This gear takes a small servo's torque to the shaft that bends a robot's wrist.
- Datum: the motor's mounting face, on its shaft axis. Distances run away from the motor.
- Motor shaft: 11 mm across, 30 mm long, with a 4 mm key. A centring rim stands 3 mm proud of the face.
- Mating wheel: module 1.5, 46 teeth, 20° pressure angle, 63 mm to the side. Its teeth lie 45 to 57 mm from the datum, beyond the shaft's end.
- Room: a greased chamber of 33 mm radius round the axis.
- Torque: 44 N m peak at the wrist through 50:1 and this pair, so 0.73 N m here. About 3,800 rpm, reversing.
- Teeth can't be ground after hardening.
- 25 a year.

The wheel lies beyond the end of the motor's shaft, so the pinion needs a long hub that carries its teeth out there. It is 51.5 mm long. The 24 mm hub starts 6 mm from the motor's face, clear of the centring rim.

At 63 mm centres the wheel's 46 teeth leave 38 here, 60 mm over the tips. The face is 13 mm, 1 mm wider than the wheel's. The tooth load is only 0.73/0.0285 = 26 N, so the overhang is harmless.

Only the last 26 mm of the bore fits the shaft. The rest is opened to 17 mm, which shortens the ground length. Key, retaining compound and an M4 set screw hold it against reversing. 16MnCr5 is hobbed and case-hardened, with each tooth cut 0.07 mm thin so that distortion can't jam the pair.

The model, in FreeCAD:

```python
"""Bend pinion. z = 0 is the far end of the teeth, 57.5 mm from the motor's mounting face, and z runs back toward the motor."""

import FreeCAD as App
import Part
from FreeCAD import Vector
from math import acos, cos, pi, radians, sin, tan

LEAD_IN = 0.5
WRIST_SERVO_END = 11
WRIST_SERVO_KEY = 4
A4_MODULE = 1.5
A4_PINION = 38
A4_FACE = 12
HUB_END = 70
A5_WHEEL_X = 27
PINION_END = 78

PRESSURE_ANGLE = 20
BACKLASH = 0.045


def half_tooth(radius, module, teeth, backlash=BACKLASH):
    """Half the angle that an involute tooth fills at that radius."""
    base, involute = module * teeth / 2 * cos(radians(PRESSURE_ANGLE)), lambda a: tan(a) - a
    return (pi / 2 - backlash) / teeth + involute(radians(PRESSURE_ANGLE)) - involute(acos(min(1, base / radius)))


def spur(module, teeth):
    """A wheel's outline, with a gap on x. The flanks are left as hobbed, without the gear grinder's pass after hardening"""
    root, tip = module * (teeth / 2 - 1.25), module * (teeth / 2 + 1)
    low = max(root, module * teeth / 2 * cos(radians(PRESSURE_ANGLE)))
    middle = (low + tip) / 2

    def at(r, k, hand):
        a = 2 * pi * (k + 0.5) / teeth + hand * half_tooth(r, module, teeth)
        return Vector(r * cos(a), r * sin(a), 0)

    edges = []
    for k in range(teeth):
        edges += [
            Part.Arc(at(root, k, -1), at(middle, k, -1), at(tip, k, -1)).toShape(),
            Part.Arc(at(tip, k, -1), at(tip, k, 0), at(tip, k, 1)).toShape(),
            Part.Arc(at(tip, k, 1), at(middle, k, 1), at(root, k, 1)).toShape(),
            Part.Arc(at(root, k, 1), at(root, k + 0.5, 0), at(root, k + 1, -1)).toShape(),
        ]
    return Part.Face(Part.Wire(edges))


def keyway(shaft, key, z0, z1):
    """A hub's keyway on x, to DIN 6885."""
    return Part.makeBox(keyway_top(shaft, key), key, z1 - z0, Vector(0, -key / 2, z0))


def keyway_top(shaft, key):
    return shaft / 2 + 0.45 * key + 0.1


def pinion(module, teeth, face, shaft, key, hub, length, seat_l, screw, screw_z):
    """The hub runs up from the teeth and is keyed to a motor's shaft over its last part."""
    gear = spur(module, teeth).extrude(Vector(0, 0, face))
    gear = gear.multiFuse([
        Part.makeCylinder(hub / 2, length - LEAD_IN - face, Vector(0, 0, face)),
        Part.makeCone(hub / 2, hub / 2 - LEAD_IN, LEAD_IN, Vector(0, 0, length - LEAD_IN)),
    ]).removeSplitter()
    gear = gear.cut(Part.makeCylinder(shaft / 2, length))
    gear = gear.cut(Part.makeCone(shaft / 2, shaft / 2 + LEAD_IN, LEAD_IN, Vector(0, 0, length - LEAD_IN)))
    if seat_l < length:
        gear = gear.cut(Part.makeCylinder(PINION_HOLLOW / 2, length - seat_l))
    gear = gear.cut(keyway(shaft, key, length - seat_l, length))
    gear = gear.cut(Part.makeCylinder(screw / 2, hub - 2, Vector(-hub, 0, screw_z), Vector(1, 0, 0)))
    return gear


PINION_SET = 7
PINION_HOLLOW = 17
A4_PINION_HUB = 24
A4_PINION_SEAT = 26
A5_PINION_L = PINION_END - A5_WHEEL_X + 0.5
WRIST_PINION_SET = PINION_END - HUB_END + PINION_SET
length = A5_PINION_L

result = pinion(A4_MODULE, A4_PINION, A4_FACE + 1, WRIST_SERVO_END, WRIST_SERVO_KEY, A4_PINION_HUB, length, A4_PINION_SEAT, 4, length - WRIST_PINION_SET)
Part.show(result)
```
